At the end of each arm of a six-rotor drone, one piece joins motor to tube, guards the motor and serves as a foot. Origin on the ground under the motor's axis; x outward, z up.

- Tube: 25 mm outside, axis at z = 24, ending at x = -25.5. It has a vertical 5.1 mm hole at x = -61.5 for a 5 mm standoff, 30 mm long.
- Motor: base 34 mm across, seated at z = 18, with four M3 threads on 19 x 19 mm. Its bell, 39.5 mm across, spins from z = 26.5 up.
- Three 2.8 mm leads run from under the bell into the tube.
- Propeller blades sweep above z = 48.
- Loads: 105 N upward on the foot, 36 N of thrust, 0.72 N m of motor torque.
- The motor's winding needs air, and water must drain.
- It comes off the tube with hex keys.
- 600 a year, -10 to 40 °C.

Sleeve, cup and foot in one moulding save joints, and 600 a year support the tool. Glass-filled PA6 gives the stiffness.

The sleeve reaches back to x = -70 and holds 44.5 mm of tube. A 29 mm slit with a lug and pinch screw closes it. The vertical 5.1 mm hole takes the standoff, which stops twist while its length keeps the end screws from crushing the tube.

Nylon creeps under a tight screw. The motor's four holes are therefore 5.1 mm, for metal sleeves 5 mm long that carry the clamping force. The cup's 42 mm bore leaves more than 1 mm round the bell.

Under the cup, a cross of ribs 24 mm long stands on the ground directly below the motor. Three 5 mm vents and slots in the flare let air in, and a 2 mm hole drains the cup. Hollows keep the walls near 2.5 mm, with 1 degree of draft. The tube's seat is milled true after moulding.

The model, in FreeCAD:

```python
"""Motor mount. Sleeve, keel and guard cup in one. The origin is on the floor, under the motor's axis."""

import math

import FreeCAD as App
import Part
from FreeCAD import Vector

MOTOR_RADIUS = 321
SIDES = (1, -1)
PLATE_T, BODY_GAP, BELLY_Z = 2, 32, 6
FLOOR_Z = BELLY_Z + PLATE_T
ROOF_Z = FLOOR_Z + BODY_GAP
ARM_Z = FLOOR_Z + BODY_GAP / 2
M3_CLEAR = 3.4
INSERT_D = 4
INSERT_L = 4
WASHER_RECESS_D = 7.4
LEAD_IN = 0.5
MOULD_WALL, DRAFT = 2.5, 1  # the mount is moulded, with draft and cored walls
SLOPE = math.tan(math.radians(DRAFT))
TUBE_L = 211
TUBE_START = 84.5
TUBE_SEAT, TUBE_END_PLAY, SLIT = 25.1, 0.5, 1
WIRE_WAY_D = 23
SLEEVE_X, SLEEVE_END, SLEEVE_HALF, SLEEVE_FLAT, SLEEVE_ROUND = -70, -12, 15, 6.5, 7
KEEL_ROWS = [(-57, 9, 17.5), (-21, 3.5, 15.5), (SLEEVE_END, 10, 18.5)]  # x, underside, lower edge of the side
SLEEVE_SEAT_L = TUBE_START + TUBE_L + TUBE_END_PLAY - MOTOR_RADIUS - SLEEVE_X
CUP_R, CUP_BORE, CUP_BOTTOM, CUP_RIM, CUP_FLARE_X, CUP_EDGE, CUP_BLEND_Z = 23.5, 42, 9.5, 28.5, -29, 0.8, 32.5
CUP_NOSE, CUP_NOSE_HALF, CUP_CHEEK, CUP_WAIST = 25, 5.5, (18.8, 14.7), (10, 14.4)
FOOT_R, FOOT_TOP_R, FOOT_W, FOOT_TOP_W = 12, 20.5, 6, 14
LUG_L, LUG_OUT, LUG_HALF_H, LUG_SCREW, LUG_CORNER = 11.5, 21, 8, (-64, 16.3), 2.5
SLIT_L, CROSS_X, CROSS_BOSS = 29, -61.5, (10, 0.7)
CROSS_HOLE = 5.1
FLUTE_Z, FLUTE_H, FLUTE_DEPTH, FLUTE_END = 22.3, 4.4, 0.5, -28
SIDE_RIB_Z, SIDE_RIB_H, SIDE_RIB_W, SIDE_RIB_END = (26, 18.6), 0.6, 0.8, -24
GILL_X, GILLS, GILL_R, GILL_H = -22, [(26.7, 24.5), (25.7, 17.5)], 12, 1.4  # y and z of their centres
GILL_VENT_X, GILL_VENT_L = -13.3, 5.4  # where the gills open into the cup
CUP_VENT_D, CUP_VENT_R, CUP_DRAIN_D = 5, 15.5, 2  # air for the winding, and a way out for water
LIMITER_HOLE = 5.1
MOTOR_SCREW_SEAT, MOTOR_BOSS_D, KEEL_POCKET, FLARE_CORE = 13, 11.5, (-35, 28, 12), (-22.5, 10, 3.2, 13.5)
FOOT_HOLLOW = ((19, 2.2), (35, 7.2))
MOTOR_Z, MOUNT_PARTING_Z = 18, 27.5
SLEEVE_MOUTH = App.Placement(Vector(SLEEVE_X, 0, ARM_Z), App.Rotation(Vector(0, 0, 1), 180))
MOTOR_HOLES = 19  # four M3 on 19 x 19
CORNERS = ((1, 1), (-1, 1), (-1, -1), (1, -1))  # of a rectangle, in order


def polar(angle, r, t=0):
    """The point r out along the direction at that angle, and t to its left."""
    c, s = math.cos(math.radians(angle)), math.sin(math.radians(angle))
    return (r * c - t * s, r * s + t * c)


def square(pitch, x=0, y=0):
    return [(x + a * pitch / 2, y + b * pitch / 2) for a in SIDES for b in SIDES]


def both_sides(half):
    """A closed outline from its half at y > 0."""
    return half + [(x, -y) for x, y in reversed(half)]


def outline(points):
    """The closed wire of straight lines through the points."""
    return Part.makePolygon(points + points[:1])


def rounded(corners, radii):
    """The closed wire through the corners, each rounded to its radius."""
    bends = []
    for i, (p, r) in enumerate(zip(corners, radii)):
        a = (corners[i - 1] - p).normalize()
        b = (corners[(i + 1) % len(corners)] - p).normalize()
        half = a.getAngle(b) / 2
        trim = r / math.tan(half)
        bends.append((p + a * trim, p + (a + b).normalize() * (r / math.sin(half) - r), p + b * trim))
    edges = []
    for i, (start, middle, end) in enumerate(bends):
        if radii[i] > 0:
            edges.append(Part.Arc(start, middle, end).toShape())
        edges.append(Part.makeLine(end, bends[(i + 1) % len(bends)][0]))
    return Part.Wire(edges)


def inset(corners, d):
    """The corners of a level, counterclockwise outline, moved inward by d."""
    up, moved = Vector(0, 0, 1), []
    for i, p in enumerate(corners):
        a = up.cross((p - corners[i - 1]).normalize())
        b = up.cross((corners[(i + 1) % len(corners)] - p).normalize())
        moved.append(p + (a + b) * (d / (1 + a.dot(b))))
    return moved


def drafted(corners, radii, height):
    """A level outline extruded by height along z, where it narrows by the draft."""
    d = abs(height) * SLOPE
    end = [p + Vector(0, 0, height) for p in inset(corners, d)]
    return Part.makeLoft([rounded(corners, radii), rounded(end, [max(r - d, 0) for r in radii])], True, True)


def foot_rib(bottom, top):
    """A rib along x between two level rectangles, each a length, width and z."""
    return Part.makeLoft([outline([Vector(a * length / 2, b * width / 2, z) for a, b in CORNERS])
                          for length, width, z in (bottom, top)], True, True)


def side_block(x, z, length, height, start, end, taper):
    """A block from y = start to y = end, with its middle at x and z, which widens by the taper."""
    wires = []
    for y in (start, end):
        d = abs(y - start) * math.tan(math.radians(taper))
        wires.append(outline([Vector(x + a * (length / 2 + d), y, z + b * (height / 2 + d)) for a, b in CORNERS]))
    return Part.makeLoft(wires, True, True)


def half_section(points):
    """A (radius, height) outline, ready to revolve about z."""
    return Part.Face(outline([Vector(r, 0, z) for r, z in points]))


def tube_seat(depth, stock=0, draft=0):
    """A tube's bore with its lead-in, from the origin toward -x. As moulded it has stock and draft, which are then milled out."""
    mouth, r = TUBE_SEAT / 2 + LEAD_IN, TUBE_SEAT / 2 - stock
    points = [(0, 0), (0, mouth), (r - mouth, r), (-depth, r - depth * math.tan(math.radians(draft))), (-depth, 0)]
    return Part.Face(outline([Vector(x, y, 0) for x, y in points])).revolve(Vector(0, 0, 0), Vector(1, 0, 0), 360)


def clamp_slit(start, length):
    """The gap that a pinch screw closes, on the +y side of a tube along x."""
    points = both_sides([(8, SLIT / 2 - 0.05), (LUG_OUT + 1, SLIT / 2 - 0.05 + (LUG_OUT - 7) * SLOPE / 2)])
    return Part.Face(outline([Vector(start, y, z) for y, z in points])).extrude(Vector(length, 0, 0))


def wire_way(depth):
    """The phase leads' way through the shoulder at the end of a tube's seat, that far along -x."""
    return Part.makeCone(WIRE_WAY_D / 2, WIRE_WAY_D / 2 - 8 * SLOPE, 8, Vector(-depth, 0, 0), Vector(-1, 0, 0))


def pinch_hole(seat, below):
    """A pinch screw's hole and the recess for its washer, drafted both ways from the slit."""
    r, head = M3_CLEAR / 2, WASHER_RECESS_D / 2
    section = half_section([(0, -below), (r + below * SLOPE / 2, -below), (r, 0), (r + seat * SLOPE / 2, seat), (head, seat),
                            (head + 8 * SLOPE, seat + 8), (0, seat + 8)])
    return section.revolve(Vector(0, 0, 0), Vector(0, 0, 1), 360)


def sleeve_section(x, keel, chine):
    top, shoulder = ARM_Z + SLEEVE_HALF, ARM_Z + SLEEVE_FLAT
    half = [(SLEEVE_FLAT, keel), (SLEEVE_HALF - (shoulder - chine) * SLOPE, chine), (SLEEVE_HALF, shoulder), (SLEEVE_FLAT, top)]
    corners = [Vector(x, y, z) for y, z in half] + [Vector(x, -y, z) for y, z in reversed(half)]
    return rounded(corners, [SLEEVE_ROUND] * len(corners))


def cup_section(z, waist, edge=0):
    """The guard cup's outline, which narrows downward by the draft."""
    inward = (CUP_RIM - z) * SLOPE + edge
    r = CUP_R - inward
    half = [(CUP_NOSE - inward, CUP_NOSE_HALF), (CUP_CHEEK[0] - 0.8 * inward, CUP_CHEEK[1] - 0.6 * inward),
            polar(66, r), (0, r), polar(114, r), (CUP_FLARE_X, waist - edge)]
    a = [Vector(x, y, z) for x, y in half]
    b = [Vector(x, -y, z) for x, y in half]
    return Part.Wire([
        Part.Arc(a[0], a[1], a[2]).toShape(),
        Part.Arc(a[2], a[3], a[4]).toShape(),
        Part.makeLine(a[4], a[5]),
        Part.makeLine(a[5], b[5]),
        Part.makeLine(b[5], b[4]),
        Part.Arc(b[4], b[3], b[2]).toShape(),
        Part.Arc(b[2], b[1], b[0]).toShape(),
        Part.makeLine(b[0], a[0]),
    ])


def cup_hollow():
    """The room in the cup round the motor's four bosses, and in the ribs under it."""
    floor, r = CUP_BOTTOM + MOULD_WALL, CUP_BORE / 2
    section = half_section([(0, floor), (r - (CUP_BLEND_Z - floor) * SLOPE, floor), (r, CUP_BLEND_Z), (r + 2, ROOF_Z), (0, ROOF_Z)])
    hollow = section.revolve(Vector(0, 0, 0), Vector(0, 0, 1), 360)
    rib = foot_rib((*FOOT_HOLLOW[0], MOULD_WALL), (*FOOT_HOLLOW[1], floor))
    for turn in (0, 90):
        hollow = hollow.fuse(rib.rotated(Vector(0, 0, 0), Vector(0, 0, 1), turn)).removeSplitter()
    for x, y in square(MOTOR_HOLES):
        hollow = hollow.cut(Part.makeCone(MOTOR_BOSS_D / 2 + (MOTOR_Z - floor) * SLOPE, MOTOR_BOSS_D / 2, MOTOR_Z - floor,
                                          Vector(x, y, floor)))
    return hollow


def mount_coring():
    """Pockets from below that thin the keel and the flare."""
    x, y, d, height = FLARE_CORE
    middle, length, width = KEEL_POCKET
    corners = [Vector(middle + a * length / 2, b * width / 2, 0) for a, b in CORNERS]
    coring = drafted(corners, [2] * 4, CUP_BOTTOM + MOULD_WALL)
    coring = coring.cut(Part.makeCylinder(TUBE_SEAT / 2 + MOULD_WALL, -SLEEVE_X, Vector(SLEEVE_X, 0, ARM_Z), Vector(1, 0, 0)))
    for s in SIDES:
        coring = coring.fuse(Part.makeCone(d / 2 + height * SLOPE, d / 2, height, Vector(x, s * y, 0)))
    return coring


def side_grooves(s):
    """The flute along one side of the sleeve, and the two gills in the flare."""
    start = SLEEVE_X - 5 if s < 0 else SLEEVE_X + LUG_L + 4.5
    y = SLEEVE_HALF - FLUTE_DEPTH
    grooves = side_block((start + FLUTE_END) / 2, FLUTE_Z, FLUTE_END - start, FLUTE_H, s * y, s * (y + 2.5), 30)
    section = half_section([(0, -GILL_H / 2 - 3), (GILL_R, -GILL_H / 2), (GILL_R, GILL_H / 2), (0, GILL_H / 2 + 3)])
    gill = section.revolve(Vector(0, 0, 0), Vector(0, 0, 1), 360)
    for y, z in GILLS:
        grooves = grooves.fuse(gill.translated(Vector(GILL_X, s * y, z)))
    return grooves


def gill_vents(s):
    """The slots by which the gills on side s open into the cup."""
    y = CUP_WAIST[1] - 2
    upper, lower = [side_block(GILL_VENT_X, z, GILL_VENT_L, GILL_H, s * y, s * (y + GILL_R), DRAFT) for _, z in GILLS]
    return upper.fuse(lower).cut(Part.makeCylinder(CUP_BORE / 2 - 1, ROOF_Z))


def side_ribs(s):
    """The two ribs along side s of the sleeve."""
    root, crest = s * (SLEEVE_HALF - 1.2), s * (SLEEVE_HALF + SIDE_RIB_H)
    start = SLEEVE_X if s < 0 else LUG_SCREW[0]
    ribs = []
    for z in SIDE_RIB_Z:
        points = both_sides([(root, 1.5 * SIDE_RIB_W), (crest, SIDE_RIB_W / 2)])
        ribs.append(Part.Face(outline([Vector(start, y, z + h) for y, h in points])).extrude(Vector(SIDE_RIB_END - start, 0, 0)))
    return ribs


stock = 0
draft = 0

mount = Part.makeLoft([cup_section(CUP_BOTTOM, CUP_WAIST[0], CUP_EDGE), cup_section(CUP_BOTTOM + CUP_EDGE, CUP_WAIST[0]),
                       cup_section(CUP_RIM - CUP_EDGE, CUP_WAIST[1]), cup_section(CUP_RIM, CUP_WAIST[1], CUP_EDGE)], True, True)
sleeve = Part.makeLoft([sleeve_section(*row) for row in [(SLEEVE_X, *KEEL_ROWS[0][1:]), *KEEL_ROWS]], True, True)
mount = mount.fuse(sleeve).removeSplitter()

sweep = []
for x, half, top in ((CUP_FLARE_X + 2, SLEEVE_HALF - 1.2, CUP_BLEND_Z + 0.5), (SLEEVE_END, CUP_R - 4, CUP_RIM - 0.2)):  # the rim sweeps up into the sleeve
    sweep.append(outline([Vector(x, half, CUP_RIM - 0.6), Vector(x, half - 0.6, top),
                          Vector(x, 0.6 - half, top), Vector(x, -half, CUP_RIM - 0.6)]))
mount = mount.fuse(Part.makeLoft(sweep, True, True)).removeSplitter()

foot = foot_rib((2 * FOOT_R, FOOT_W, 0), (2 * FOOT_TOP_R, FOOT_TOP_W, CUP_BOTTOM))
for turn in (0, 90):  # the cross of ribs on which the aircraft stands
    mount = mount.fuse(foot.rotated(Vector(0, 0, 0), Vector(0, 0, 1), turn)).removeSplitter()

lug = [Vector(x, y, MOUNT_PARTING_Z) for x, y in (
    (SLEEVE_X - 1, 10), (SLEEVE_X + LUG_L + 1, 10), (SLEEVE_X + LUG_L + 1, SLEEVE_HALF - 1),
    (SLEEVE_X + LUG_L - 1, LUG_OUT), (SLEEVE_X + 2, LUG_OUT), (SLEEVE_X - 1, LUG_OUT - 2))]
for way in SIDES:
    height = ARM_Z + way * LUG_HALF_H - MOUNT_PARTING_Z
    mount = mount.fuse(drafted(lug, [0, 0, 0, LUG_CORNER, LUG_CORNER, 0], height)).removeSplitter()
mount = mount.cut(Part.makeBox(10, 60, 60, Vector(SLEEVE_X - 10, -30, 0))).removeSplitter()

for s in SIDES:
    for rib in side_ribs(s):
        mount = mount.fuse(rib).removeSplitter()
    # rims round the washers at the standoff's ends
    seat, out = Vector(CROSS_X, 0, ARM_Z + s * SLEEVE_HALF), Vector(0, 0, s)
    rim = Part.makeCone(CROSS_BOSS[0] / 2 + 0.6, CROSS_BOSS[0] / 2, 2 * CROSS_BOSS[1] + 1, seat - out * (CROSS_BOSS[1] + 1), out)
    mount = mount.fuse(rim).removeSplitter()
    mount = mount.cut(Part.makeCylinder(WASHER_RECESS_D / 2, CROSS_BOSS[1], seat, out)).removeSplitter()

cutters = [
    cup_hollow(),
    tube_seat(SLEEVE_SEAT_L, stock, draft).transformed(SLEEVE_MOUTH.toMatrix()),
    wire_way(SLEEVE_SEAT_L).transformed(SLEEVE_MOUTH.toMatrix()),
    clamp_slit(SLEEVE_X, SLIT_L).translated(Vector(0, 0, ARM_Z)),
    pinch_hole(LUG_HALF_H, LUG_HALF_H).translated(Vector(*LUG_SCREW, ARM_Z)),
    mount_coring(),
    *map(side_grooves, SIDES),
    *map(gill_vents, SIDES),
]
for x, y in square(MOTOR_HOLES):
    cutters.append(Part.makeCone(WASHER_RECESS_D / 2 + MOTOR_SCREW_SEAT * SLOPE, WASHER_RECESS_D / 2, MOTOR_SCREW_SEAT, Vector(x, y, 0)))
    cutters.append(Part.makeCylinder(LIMITER_HOLE / 2, MOTOR_Z, Vector(x, y, 0)))
for angle in (-90, 0, 90):
    cutters.append(Part.makeCone(CUP_VENT_D / 2 + MOTOR_SCREW_SEAT * SLOPE, CUP_VENT_D / 2, MOTOR_SCREW_SEAT,
                                 Vector(*polar(angle, CUP_VENT_R), 0)))
cutters.append(Part.makeCylinder(CUP_DRAIN_D / 2, MOULD_WALL))
cutters.append(Part.makeCylinder(INSERT_D / 2, 2 * INSERT_L, Vector(*LUG_SCREW, ARM_Z - LUG_HALF_H - INSERT_L)))
cutters.append(Part.makeCylinder(CROSS_HOLE / 2, 2 * ARM_Z, Vector(CROSS_X, 0, 0)))
for cutter in cutters:
    mount = mount.cut(cutter)

result = mount.removeSplitter()
Part.show(result)
```
